In a small hoist's gearbox this worm turns a bronze wheel of 30 right-hand teeth, module 0.8 and pressure angle 20°, at a thirtieth of its own speed. The wheel's axis lies 16.8 mm from the worm's and 5.6 mm behind the worm's free tip. With the power off, friction in the mesh should hold the load. The worm sits on the end of a motor shaft, on a ground seat of 4.516 mm, 18 long from the tip. A gear's retaining ring turns 1 mm in front of the tip, and a fixed spigot lies 19.5 mm behind it. It runs at 3,200 rpm both ways, in grease, with up to 0.1 N m and 121 N of thrust. 20,000 a year are wanted.

Thirty to one on 30 teeth means a single start. The wheel's pitch radius is 12 mm, so 4.8 mm remain for the worm: a pitch diameter of 9.6 mm. The lead angle is atan(0.8/9.6) = 4.8 degrees, which holds as long as friction stays above about 0.08. Vibration can defeat that. So can a load already moving when the power fails, for friction in running grease can drop to about 0.05. The worm alone therefore doesn't surely hold the load. Without friction, 121 N of thrust turns it with 121 N × 0.4 mm = 0.05 N m, so I ask the motor's designer for a brake of 0.1 N m on the motor shaft, twice that torque, closed by a spring when the power is off. Only 1 mm is free in front of the worm and 1.5 mm behind it, so the brake belongs at the motor's other end, on a shaft lengthened out through the rear cover. The worm stays the same with it. Until the brake is fitted, the hoist must not lift anything.

Sliding against bronze at speed asks for hard, smooth flanks. I turn and thread the worm from 16MnCr5, case-harden it, grind the bore and polish the flanks.

The thread is 13 mm long. The teeth touch only within 0.8/sin 20° = 2.3 mm of the wheel's centre, so it covers them on both sides. Behind it a plain hub of 7.4 mm uses the rest of the seat.

The bore is 4.5 mm, a press fit of 0.016. About 230 MPa over 254 mm² at a friction of 0.1 holds near 6 kN, so no key is needed in so thin a wall.

The part in CadQuery (millimetres):

```python
"""Worm. Its flanks are polished after hardening"""

import math
import cadquery as cq

LEAD_IN = 0.3
MODULE = 0.8
PRESSURE_ANGLE = 20
WORM_PITCH_D, WORM_L, WORM_THREAD_L, WORM_HUB_D, WORM_BORE = 9.6, 18, 13, 7.4, 4.5  # one start, right hand
WORM_ROOT_GAP = 0.6  # width of the groove's floor
WORM_LEAD = math.pi * MODULE
WORM_TIP_D, WORM_ROOT_D = WORM_PITCH_D + 2 * MODULE, WORM_PITCH_D - 2.5 * MODULE


def slope(angle):
    return math.tan(math.radians(angle))


def half_section(*corners):
    """A turned outline from (diameter, z) corners, to be revolved about z."""
    return cq.Workplane("XZ").polyline([(d / 2, z) for d, z in corners]).close()


depth = (WORM_TIP_D - WORM_ROOT_D) / 2
over = 0.2
mouth = WORM_ROOT_GAP + 2 * (depth + over) * slope(PRESSURE_ANGLE)
# one turn of the groove
turn = half_section(
    (WORM_ROOT_D, -WORM_ROOT_GAP / 2),
    (WORM_TIP_D + 2 * over, -mouth / 2),
    (WORM_TIP_D + 2 * over, mouth / 2),
    (WORM_ROOT_D, WORM_ROOT_GAP / 2),
).sweep(cq.Wire.makeHelix(WORM_LEAD, WORM_LEAD, WORM_PITCH_D / 2), isFrenet=True)

worm = half_section(
    (WORM_BORE, 0),
    (WORM_TIP_D - 2 * MODULE, 0),
    (WORM_TIP_D, MODULE),
    (WORM_TIP_D, WORM_THREAD_L),
    (WORM_HUB_D, WORM_THREAD_L),
    (WORM_HUB_D, WORM_L),
    (WORM_BORE + 2 * LEAD_IN, WORM_L),
    (WORM_BORE, WORM_L - LEAD_IN),
).revolve(360, (0, 0, 0), (0, 1, 0))
for k in range(-1, math.ceil(WORM_THREAD_L / WORM_LEAD)):
    worm = worm.cut(turn.translate((0, 0, k * WORM_LEAD)))

result = worm
```
